A 60 mm square steel slide moves by hand through the nose of a boom, and three of these guide it, one above and one on each side. From the slide's axis, the boom's wall runs from 34 to 40 mm, with a 10.2 mm hole for each pad. A collar outside it has M12 threads, through which the pads are put in and then backed by set screws. The running gap is set at 0.2 mm on the sides and 0.4 mm on top. The side pads work 15 mm off the slide's middle, and the slide's flat ends at 20 mm. A 200 N side push on the extended arm puts about 400 N on one pad. There is coolant mist and little lubrication. Sixty are needed a year.

A plain round plug is enough, because the boom's wall holds it sideways and a screw holds it from behind. It is turned from phosphor bronze, which runs on the steel slide with little grease and wears before the slide does.

The diameter is 10 mm, the largest round size that passes an M12 thread. It also just stays on the slide's flat: 15 + 5 = 20 mm.

The length is 11 mm. A side pad then reaches from 30.2 to 41.2 mm, so its back stands 1.2 mm outside the boom's wall. The screw therefore bears on the pad and not on the wall, and the gap can be set from outside. A new pad is due before 1.2 mm has worn off, or the screw can meet the wall.

Both ends have 0.8 mm chamfers, so the pad can go in either way round. The remaining 8.4 mm face carries 400 / 55 = 7 MPa.

CAD program (FreeCAD, mm):

```python
"""Guide pad. z = 0 is the face toward the slide, not the slide's axis, and z runs outward."""

import FreeCAD as App
import Part
from FreeCAD import Vector

LEAD = 0.8  # lead-in chamfer
PAD_D = 10
PAD_H = 11

rod = Part.makeCylinder(PAD_D / 2, PAD_H, Vector(0, 0, 0), Vector(0, 0, 1))
rims = [e for e in rod.Edges if isinstance(e.Curve, Part.Circle)]
rod = rod.makeChamfer(LEAD, rims)

result = rod
Part.show(result)
```
